This part sits under the screw at the end of a motor shaft and clamps a wave generator's hub in place.

The hub has a 10 mm bore and is 16 mm outside. A keyway 3 mm wide and 1.4 mm deep runs along the bore and out through the hub's face. The shaft ends 0.5 mm below the hub's face, so there is nothing to rest on inside the bore. An M4x8 button-head screw, head 7.6 mm across and 2.2 mm high, goes into the shaft and needs at least 4.5 mm of thread there. It pulls with about 2.5 kN, and the gear adds up to 83 N. Everything turns together inside a cover that leaves 18 mm across and 6 mm above the hub's face. It runs in grease. If the part dishes, the clamping force is lost. We need 2,000 a year.

A standard M4 washer is 9 mm across and would drop into the 10 mm bore. This one is 13.5 mm, which bears on the hub all round, except across the 3 mm keyway, and clears the 18 mm room.

The load sits near the hole and the support outside the bore, about 2.7 mm apart, so the ring tries to turn inside out. At 2.5 mm thick, the stress at the hole's edge is 6 × 2,500 × 2.7/(2π × 2.5² × 2.25 × ln 3) = 420 MPa. Quenched and tempered 42CrMo4 takes that; at 1.5 mm it would be nearly 1,200 MPa and the washer would dish.

With the 0.5 mm gap, 8 - 2.5 - 0.5 = 5 mm of screw is left in the shaft, and the head ends 1.3 mm below the cover. The piece is turned from bar with a 4.5 mm hole and broken edges.

The model, in FreeCAD:

```python
"""End washer."""

import FreeCAD as App
import Part
from FreeCAD import Vector

EDGE = 0.3  # broken edges and small lead-ins
SCREWS = {2: (3.8, 1.5, 0.4, 2.4), 2.5: (4.5, 2, 0.45, 2.9), 3: (5.5, 2.5, 0.5, 3.4), 4: (7, 3, 0.7, 4.5)}
END_SCREW = (4, 8)
WASHER_D, WASHER_T = 13.5, 2.5

hole = SCREWS[END_SCREW[0]][3]
washer = Part.makeCylinder(WASHER_D / 2, WASHER_T).cut(Part.makeCylinder(hole / 2, WASHER_T + 2, Vector(0, 0, -1)))

# both outer edges and the top edge of the hole
edges = [
    e
    for e in washer.Edges
    if isinstance(e.Curve, Part.Circle) and (e.Curve.Radius > hole / 2 + 0.01 or e.CenterOfMass.z > WASHER_T / 2)
]
washer = washer.makeChamfer(EDGE, edges)

result = washer
Part.show(result)
```
